Design the piece that locks a foam gun's barrel and clamps its seal. Zero is the front face of the gun's body.

The barrel has a 10 x 0.75 outside thread that ends 9.0 mm in front of zero. Its 11 mm shoulder stands 10.2 mm in front. Your piece is locked against that shoulder with thread locker, which also seals the thread between the two. Once the locker has set, the barrel is screwed into the body by turning your piece with a spanner.

The body has a 14.25 mm recess. On its floor lies a soft washer, 14 mm outside, 10.2 mm inside and 1 mm thick, with its front face 0.8 mm behind zero. Your piece must press evenly on it.

Further needs:
- pass into a 15 mm wide joint with the barrel;
- resist site damp and splashes of acetone; foam does not reach it in normal use;
- 50,000 a year.

One nut does all three jobs: lock, spanner grip and clamp. It is turned and tapped from C360 brass bar, which cuts cleanly at this volume, then the hexagon is milled and the piece lacquered.

It runs 11 mm, from the barrel's shoulder to the washer. The first 8.4 mm is a 12 mm hexagon, all of it in front of the body where a spanner reaches. Its corners are turned down to 13.4 mm.

The last 2.6 mm is a round collar of 13.4 mm, which enters the recess with 0.4 mm to spare on each side. It covers a full ring of the washer, 1.6 mm wide; the flats of a bare hexagon would cover only 0.9 mm.

The barrel's thread stops 1.2 mm short of its shoulder. The nut is therefore bored to 10.4 mm for its first 1.8 mm, so it can close on the shoulder. That leaves 9.2 mm of thread. The locker on it must have set before the spanner is used, since screwing the barrel home turns the nut the way that backs it off the shoulder.

The model, in CadQuery:

```python
"""Barrel nut."""

import math

import cadquery as cq

BARREL_SHOULDER_X = -10.2
BARREL_THREAD = (10, 0.75)
NUT_AF, NUT_D, NUT_HEX_LENGTH, NUT_SEAT_X = 12, 13.4, 8.4, 0.8
NUT_FRONT_X = BARREL_SHOULDER_X  # locked against the shoulder, the nut is the hexagon that the barrel is screwed home by
NUT_SKIRT_D, NUT_SKIRT_X = 10.4, -8.4  # clears the thread's run-out


def round_solid(*points):
    """A solid of revolution whose outline runs through (diameter, z) corners."""
    corners = [(0, points[0][1])] + [(d / 2, z) for d, z in points] + [(0, points[-1][1])]
    return cq.Workplane("XZ").polyline(corners).close().revolve(360, (0, 0), (0, 1))


def hexagon(across_flats, start, end):
    return (
        cq.Workplane("XY")
        .workplane(offset=start)
        .polygon(6, across_flats / math.cos(math.pi / 6))
        .extrude(end - start)
    )


hex_end = NUT_FRONT_X + NUT_HEX_LENGTH
result = (
    round_solid((NUT_AF, NUT_FRONT_X), (NUT_D, NUT_FRONT_X + 0.4), (NUT_D, NUT_SEAT_X))
    .intersect(hexagon(NUT_AF, NUT_FRONT_X, hex_end))
    .union(round_solid((NUT_D, hex_end), (NUT_D, NUT_SEAT_X)))
    .cut(
        round_solid(
            (NUT_SKIRT_D, NUT_FRONT_X),
            (NUT_SKIRT_D, NUT_SKIRT_X),
            (BARREL_THREAD[0], NUT_SKIRT_X),
            (BARREL_THREAD[0], NUT_SEAT_X),
        )
    )
)
```
